We're stacking the core of a small two-pole motor from sheets and need the sheet. The finished core is 26 mm long and turns at up to 6,200 rpm between magnets whose inner faces form a 24.8 mm circle. A magnet covers 130 degrees and sends 0.28 mWb through the core.

A steel shaft, knurled to 4.03 mm, is pressed through the stack and is the only thing that holds it. Each sheet is turned half a degree from the one before.

The commutator has seven bars, for seven coils of 58 turns, so each slot takes 116 wires of 0.29 mm copper plus enamel, inside paper 0.18 mm thick. The wire is wound in from outside through the slot's opening. We need 520,000 sheets a year.

The field in the core reverses about 200 times a second, so it is built from 0.5 mm electrical steel, 52 sheets to 26 mm. At half a million a year a progressive die pierces hole and slots and blanks the disc.

The disc is 24 mm across, which leaves a 0.4 mm air gap. Seven slots stand between parallel teeth 2.5 mm wide. A magnet's 130 degrees face 2.5 of the seven teeth, so that is 0.28 mWb / (2.5 × 2.5 × 26 mm²) = 1.7 T, at the knee of saturation. The teeth still pass this flux, but a stronger magnet would gain little through them. The 2.7 mm ring behind them needs the steel shaft's help.

Each slot has about 27 mm² for 7.7 mm² of bare copper, which leaves room for enamel, paper and the winder's loose lay. The mouth is 1.6 mm wide, enough for several wires, while the tooth tips hold the coils in.

The 4 mm hole is plain and round, so a sheet grips the knurl at any angle, and the stack can be skewed.

The part in CadQuery (millimetres):

```python
"""Lamination."""

import math
import cadquery as cq

SHAFT_D = 4
SLOTS = 7
CORE_D = 24
LAMINATION_T = 0.5
TOOTH_W, TOOTH_FROM, TOOTH_TO, SLOT_MOUTH, SLOT_LIP_R, SLOT_CORNER = 2.5, 4.6, 10.5, 1.6, 10.95, 0.4


def slot_corners(inset=0):
    """The two corners of a slot along one of its two teeth, on the +y side; the slot opens toward +x."""
    wall = TOOTH_W / 2 + inset
    c, s = math.cos(math.pi / SLOTS), math.sin(math.pi / SLOTS)
    return [(along * c + wall * s, along * s - wall * c) for along in (TOOTH_FROM + inset, TOOTH_TO - inset)]


def slot_outline():
    """A slot with its mouth, as (x, y, corner radius)."""
    side = [(*p, SLOT_CORNER) for p in slot_corners()] + [(SLOT_LIP_R, SLOT_MOUTH / 2, SLOT_CORNER), (CORE_D / 2 + 0.8, SLOT_MOUTH / 2, 0)]
    return [(x, -y, r) for x, y, r in side] + side[::-1]


slot = (
    cq.Workplane("XY")
    .polyline([p[:2] for p in slot_outline()])
    .close()
    .extrude(LAMINATION_T)
    .edges("|Z and (not >X)")
    .fillet(SLOT_CORNER)
)

lamination = cq.Workplane("XY").circle(CORE_D / 2).circle(SHAFT_D / 2).extrude(LAMINATION_T)
for i in range(SLOTS):
    lamination = lamination.cut(slot.rotate((0, 0, 0), (0, 0, 1), i * 360 / SLOTS))

result = lamination
```
